This toothed pulley turns the hollow drive tube of a robot's forearm. A cable tube, which turns only with the forearm, runs through its middle and is steadied by it. Datum: z = 0 at the face of the drive tube's own bearing, outward positive.
- That bearing's inner ring is 41 mm across; the pulley may touch nothing else of it.
- Drive tube: 35 mm outside, ending at z = 20. Its key is 5 mm wide and 16 long, stands 1.1 mm proud and is centred at z = 10.
- Cable tube's bearing: 25 × 42 × 9 mm, at z 21 to 30. Its outer ring turns with the pulley, and comes off with it in service.
- Belt: HTD 5M, 10 mm wide, at z 24.75 to 34.75, from a 30-tooth pulley. Reduction 1.3.
- Torque 3.1 N m, peaks of 9.3.
- It may warm by 60 °C.
- 300 a year.

A reduction of 1.3 from 30 teeth means 39, with a tip diameter of 60.9 mm. That is large enough to put the cable tube's bearing largely inside the toothed rim and keep the pulley 35.5 mm long. Between tooth roots and the deepest groove inside, 6 mm of metal remain.

I turn it from 6061-T6, mill the teeth and broach the keyway. At peak torque the key carries 9.3 / 0.0175 = 531 N. The set screw's M6 thread is wider than the keyway and takes up to 3.3 mm of the key's 11 mm of straight flank. That leaves 7.7 × 1.1 = 8.5 mm², or about 63 MPa, which aluminium bears.

The bearing's seat has 0.028 mm of interference. Aluminium outgrows steel by about 0.0005 mm per degree on 42 mm, so after warming by 60 °C the grip is gone; a groove for a circlip keeps the ring in.

The inner end is a 39 mm collar, 2 mm long, that touches only the inner ring. An M6 thread over the key takes a set screw, which stops the pulley from sliding. The teeth are anodised and the fits masked.

The part in CadQuery (millimetres):

```python
"""J4 pulley. Here z = 0 lies 5 mm outward of the brief's datum: add 5 to each level to get the brief's z."""

import math
import cadquery as cq

LEAD = 0.5  # lead-in chamfer of seats and spigots
MIDDLE = (0, 0)

LIGHT_SHAFT = (19, 35)
SMALL_SHAFT = (14, 30)


def polar(radius, angle, centre=MIDDLE):
    return centre[0] + radius * math.cos(math.radians(angle)), centre[1] + radius * math.sin(math.radians(angle))


def keyway_top(d, key):
    return d / 2 + 0.4 * key + 0.3


DRIVE_END = 35
DRIVE_KEY = (5, 16, 3)
HUB_END = SMALL_SHAFT[1] + 0.5  # the pulley's outer end, level with that of the motor's pulley
BELT_PITCH = 5
TOOTH_WIDTH = 11.5
GROOVE_DEPTH, GROOVE_ROOT, GROOVE_TIP, GROOVE_FLARE = 2.16, 1.56, 0.48, 7  # the 5M groove: depth, root and tip radius, angle of each flank
J4_TEETH = 39
TEETH_FROM = HUB_END - TOOTH_WIDTH


def tip_d(teeth):
    return round(teeth * BELT_PITCH / math.pi - 1.14, 2)


J4_LIFT = LIGHT_SHAFT[1] - SMALL_SHAFT[1]  # J4's longer shaft carries its belt this much farther out
LINER_BEARING = (25, 42, 9)  # it carries the free end of the cable tube, and slides off it with the J4 pulley
LINER_SEAT, LINER_PRESS = 16, 0.028  # an N7 seat; a circlip keeps the ring in it when the aluminium is hot
LINER_CLIP = (38, 44.5, 1.75)  # DIN 472, for a 42 bore
LINER_CLIP_GROOVE = (LINER_CLIP[1], LINER_SEAT + LINER_BEARING[2], LINER_SEAT + LINER_BEARING[2] + 1.85)
SEAT_D = LINER_BEARING[1] - LINER_PRESS

# corners (diameter, level): up the outside, then down the bore
J4_PULLEY = [
    (39 - 2 * LEAD, -J4_LIFT),
    (39, -J4_LIFT + LEAD),
    (39, 2 - J4_LIFT),
    (52, 2 - J4_LIFT),
    (52, TEETH_FROM),
    (tip_d(J4_TEETH), TEETH_FROM),
    (tip_d(J4_TEETH), HUB_END - LEAD),
    (tip_d(J4_TEETH) - 2 * LEAD, HUB_END),
    (SEAT_D + 2 * LEAD, HUB_END),
    (SEAT_D, HUB_END - LEAD),
    (SEAT_D, LINER_SEAT),
    (DRIVE_END, LINER_SEAT),
    (DRIVE_END, -J4_LIFT + LEAD),
    (DRIVE_END + 2 * LEAD, -J4_LIFT),
]


def groove_side(teeth):
    """The +y side of the groove on +x: the root arc's centre, both ends of the flank, the tip arc's centre and its end."""
    r = tip_d(teeth) / 2
    root = (r - GROOVE_DEPTH + GROOVE_ROOT, 0)
    along, across = polar(root[0], GROOVE_FLARE)
    flank = math.sqrt((r - GROOVE_TIP) ** 2 - (GROOVE_ROOT + GROOVE_TIP - across) ** 2) - along
    low = polar(GROOVE_ROOT, 90 + GROOVE_FLARE, root)
    high = polar(flank, GROOVE_FLARE, low)
    tip = polar(GROOVE_TIP, 90 + GROOVE_FLARE, high)
    return root, low, high, tip, polar(GROOVE_TIP, -GROOVE_FLARE, tip)


def grooves(teeth):
    root, low, high, tip, crest = groove_side(teeth)
    run_out = polar(0.4, 90 - GROOVE_FLARE, crest)
    tip_middle = polar(GROOVE_TIP, -45, tip)

    def across(point):
        return point[0], -point[1]

    groove = (
        cq.Workplane("XY", origin=(0, 0, TEETH_FROM))
        .moveTo(*low)
        .lineTo(*high)
        .threePointArc(tip_middle, crest)
        .lineTo(*run_out)
        .lineTo(run_out[0] + 2, 0)
        .lineTo(*across(run_out))
        .lineTo(*across(crest))
        .threePointArc(across(tip_middle), across(high))
        .lineTo(*across(low))
        .threePointArc((root[0] - GROOVE_ROOT, 0), low)
        .close()
        .extrude(TOOTH_WIDTH)
        .val()
    )
    return cq.Workplane("XY").polarArray(0, 0, 360, teeth).eachpoint(lambda place: groove.moved(place))


part = (
    cq.Workplane("XZ")
    .polyline([(d / 2, z) for d, z in J4_PULLEY])
    .close()
    .revolve(360, (0, 0, 0), (0, 1, 0))
)
part = part.cut(grooves(J4_TEETH))

key_top = keyway_top(DRIVE_END, DRIVE_KEY[0])
keyway = (
    cq.Workplane("XY", origin=(key_top / 2, 0, -J4_LIFT))
    .rect(key_top, DRIVE_KEY[0])
    .extrude(HUB_END + J4_LIFT)
)
part = part.cut(keyway)

clip_d, clip_from, clip_to = LINER_CLIP_GROOVE
part = part.cut(cq.Workplane("XY", origin=(0, 0, clip_from)).circle(clip_d / 2).extrude(clip_to - clip_from))

# M6 set screw, tapped through onto the key
set_screw = cq.Workplane("YZ", origin=(16, 0, 5)).circle(6 / 2).extrude(26 - 16)
part = part.cut(set_screw)

result = part
```
